This is the mounting flange of a round motor. Its datum is the front face of the steel stack, z = 0, on the motor axis.

The stack is Ø35.6. A plastic bobbin wall stands on it inside the flange, Ø32.3 outside and Ø30.7 inside, up to z = 1.2. It has two slots 1.8 mm wide, at 22.5° and 202.5° from the line of the screws, which set the flange's angle. Moulding compound will fill the inside up to the mounting face at z = 2.5. It alone ties the flange to the stack, so it must find a hold against pull and turning.

The customer's two M3 screws come from the front, 43.85 mm apart, and clamp with 1 kN each. The motor's torque is 0.1 N m. Apart from the ears, stay within Ø42. We build 200,000 motors a year, one flange each.

At this volume a die casting in A380 gives ears, keys and pocket in one shot; the mounting face is then faced and the holes are tapped.

The ring is Ø36.4. Its bore is Ø32.8 up to z = 1.2, which clears the bobbin by 0.25 mm a side, then opens to Ø34 at the face. The compound lies on the ledge between them, about 0.5 mm wide, and holds the flange down on the stack. Two lobes of 1.5 mm radius, towards the ears, stop it turning. Two keys 1.5 mm wide enter the bobbin's slots.

Each ear has a 3.4 mm radius round its M3 hole and runs into the ring through a 5 mm blend. A small countersink leaves 2.35 mm of thread. The clamp load shears it by about 1,000/(0.75 × π × 3 × 2.35) = 60 MPa, which A380 bears. The outside has 1.5° of draft, widest at the mounting face.

The part in FreeCAD (millimetres):

```python
"""Flange."""

import math

import FreeCAD as App
import Part
from FreeCAD import Vector

SHEET = 0.5
STACK_D = 35.6
REAR_H = 3.0
REAR_RINGS, POLE_SHEETS, FRONT_RINGS = 5, 16, 3  # yoke rings run on round the coil ends, which stand out a little beyond them
POLE_Z0 = REAR_H + REAR_RINGS * SHEET
POLE_L = POLE_SHEETS * SHEET
POLE_Z1 = POLE_Z0 + POLE_L
STACK_Z1 = POLE_Z1 + FRONT_RINGS * SHEET
YOKE_D = 32.6
POLES = 8
SLOT_ANGLE = 180 / POLES
FLANGE_D, FLANGE_T, FLANGE_EDGE, CAST_DRAFT = 36.4, 2.5, 0.15, 1.5
BODY_L = STACK_Z1 + FLANGE_T
HOLE_SPAN = 43.85
HOLE_D = 3.0
HOLE_SINK = 3.3
EAR_R, EAR_ANGLE, EAR_BLEND = 3.4, 28, 5.0
FACE_D, LOBE_R = 34.0, 1.5
FLANGE_BORE = 32.8  # drops over the front bobbin; two pins in the mould centre it by its holes
KEY_W = 1.5
KEY_ANGLES = (SLOT_ANGLE, SLOT_ANGLE + 180)
WALL_PLAY = 0.15
LINER_T = 0.8
WALL_R1 = YOKE_D / 2 - WALL_PLAY
WALL_R0 = WALL_R1 - LINER_T
COIL_BUILD = 1.9
WALL_H = LINER_T + COIL_BUILD
COIL_Z1 = POLE_Z1 + WALL_H
LEDGE_T = COIL_Z1 - STACK_Z1
EDGE = 0.3


def polar(r, angle):
    return r * math.cos(math.radians(angle)), r * math.sin(math.radians(angle))


def wall_pieces(angles, width, height, inner, outer):
    """Short lengths of a ring, for the keys."""
    ring = Part.makeCylinder(outer, height).cut(Part.makeCylinder(inner, height))
    pieces = []
    for a in angles:
        bar = Part.makeBox(STACK_D / 2, width, height, Vector(0, -width / 2, 0))
        bar.rotate(Vector(0, 0, 0), Vector(0, 0, 1), a)
        pieces.append(ring.common(bar))
    return pieces


def flange_outline(z, inset=0.0):
    r, ear, blend = FLANGE_D / 2 - inset, EAR_R - inset, EAR_BLEND + inset
    normal = 90 - EAR_ANGLE  # direction square to the ear's upper flank
    tip_x, tip_y = polar(ear, normal)
    tip_x += HOLE_SPAN / 2

    # the blend touches both the round body and the flank
    flank = HOLE_SPAN / 2 * math.sin(math.radians(EAR_ANGLE)) + ear
    blend_angle = normal - math.degrees(math.acos((flank + blend) / (r + blend)))
    cx, cy = polar(r + blend, blend_angle)
    body_x, body_y = polar(r, blend_angle)
    dx, dy = polar(blend, (blend_angle + normal) / 2)
    mid_x, mid_y = cx - dx, cy - dy
    dx, dy = polar(blend, normal)
    end_x, end_y = cx - dx, cy - dy

    edges = []
    for s in (1, -1):
        def point(x, y):
            return Vector(s * x, s * y, z)

        edges += [
            Part.Arc(point(body_x, -body_y), point(mid_x, -mid_y), point(end_x, -end_y)).toShape(),
            Part.LineSegment(point(end_x, -end_y), point(tip_x, -tip_y)).toShape(),
            Part.Arc(point(tip_x, -tip_y), point(HOLE_SPAN / 2 + ear, 0), point(tip_x, tip_y)).toShape(),
            Part.LineSegment(point(tip_x, tip_y), point(end_x, end_y)).toShape(),
            Part.Arc(point(end_x, end_y), point(mid_x, mid_y), point(body_x, body_y)).toShape(),
            Part.Arc(point(body_x, body_y), point(0, r), point(-body_x, body_y)).toShape(),
        ]
    return Part.Wire(edges)


def face_pocket():
    """The room in the flange that the compound fills; its two lobes keep the flange from turning."""
    deep = BODY_L - COIL_Z1
    lean = deep * math.tan(math.radians(2 * CAST_DRAFT))
    pocket = Part.makeCone(FACE_D / 2 - lean, FACE_D / 2, deep)
    lobes = [Part.makeCone(LOBE_R - lean, LOBE_R, deep, Vector(x, 0, 0)) for x in (FACE_D / 2, -FACE_D / 2)]
    return pocket.multiFuse(lobes).removeSplitter()


def flange_casting():
    """z = 0 lies on the stack. The die parts at the mounting face."""
    draft = math.radians(CAST_DRAFT)
    edge_drop = FLANGE_EDGE * math.cos(draft)
    # the last section draws in to chamfer the rim of the mounting face
    casting = Part.makeLoft([
        flange_outline(0, FLANGE_T * math.tan(draft)),
        flange_outline(FLANGE_T - edge_drop, FLANGE_EDGE * math.sin(draft)),
        flange_outline(FLANGE_T, FLANGE_EDGE),
    ], True, True)
    casting = casting.cut(Part.makeCylinder(FLANGE_BORE / 2, FLANGE_T + 2, Vector(0, 0, -1)))
    casting = casting.cut(Part.makeCone(FLANGE_BORE / 2 + EDGE, FLANGE_BORE / 2, EDGE))
    keys = wall_pieces(KEY_ANGLES, KEY_W, LEDGE_T, WALL_R0, FLANGE_BORE / 2 + 2 * EDGE)
    casting = casting.multiFuse(keys).removeSplitter()
    pocket = face_pocket()
    pocket.translate(Vector(0, 0, LEDGE_T))
    return casting.cut(pocket)


flange = flange_casting()
sink = (HOLE_SINK - HOLE_D) / 2
for x in (HOLE_SPAN / 2, -HOLE_SPAN / 2):
    flange = flange.cut(Part.makeCylinder(HOLE_D / 2, FLANGE_T + 2, Vector(x, 0, -1)))
    flange = flange.cut(Part.makeCone(HOLE_D / 2, HOLE_SINK / 2, sink, Vector(x, 0, FLANGE_T - sink)))

result = flange.removeSplitter()
Part.show(result)
```
